This is the body of an oil-filled battery box in a flooded underwater vehicle. One is needed a year.

Thirteen cells lie in it in two insulating trays, 153.6 wide and 93.6 high outside, with corners of 4.8 radius. A flat cover closes each end over a 2 mm rubber gasket, which is squeezed to 1.6. Four rods hold the covers' inner faces 552.2 mm apart. The rods are 10 mm thick and run outside the box, 57 above and below its middle and 45.5 to each side. Each cover has a locating step 153.4 x 93.4, 4 mm long.

The oil follows the sea's pressure down to 2,000 m. A relief valve limits the difference to 0.3 bar, outward. Sea water is outside, oil inside.

The oil takes the depth, so the walls see only 0.3 bar. That allows a flat-sided box, and an extruded 6061 box section of 160 x 100 x 3 gives it without a weld that could leak.

The wide side is the weak one. Held at its corners, it sees 0.03 x 154²/(2 x 3²) = 40 MPa and bows by about half a millimetre, as the short sides give a little, which the trays and gaskets don't notice.

Inside, 154 x 94 with 5 mm corners leaves the trays 0.2 mm on each side. That holds only at the nominal size: an extruded section this wide can be a millimetre off, and then the trays jam. So the tube comes first. I measure its inside, and the trays and the covers' steps are made to its tightest place, 0.2 and 0.3 mm smaller on each side. Outside, the flat top and bottom lie 50 from the middle, 2 mm clear of the rods.

The length follows from the rods: 552.2 less two gaskets at 1.6 is 549. I saw the tube and face both ends, because the gaskets need flat, parallel rims. There are no holes in it; every port can go into the covers.

CAD program (OpenSCAD, mm):

```openscad
// Battery tube, stood on one end: z runs along it from there, x is its width and y its height, both from its middle.

$fn = 96;

BATTERY_L = 549;
BATTERY_W = 160;
BATTERY_H = 100;
BATTERY_WALL = 3;
BATTERY_R = 8;

module battery_section(inset = 0) {
    r = BATTERY_R - inset;
    offset(r = r)
        square([BATTERY_W - 2 * inset - 2 * r, BATTERY_H - 2 * inset - 2 * r], center = true);
}

linear_extrude(height = BATTERY_L)
    difference() {
        battery_section();
        battery_section(BATTERY_WALL);
    }
```
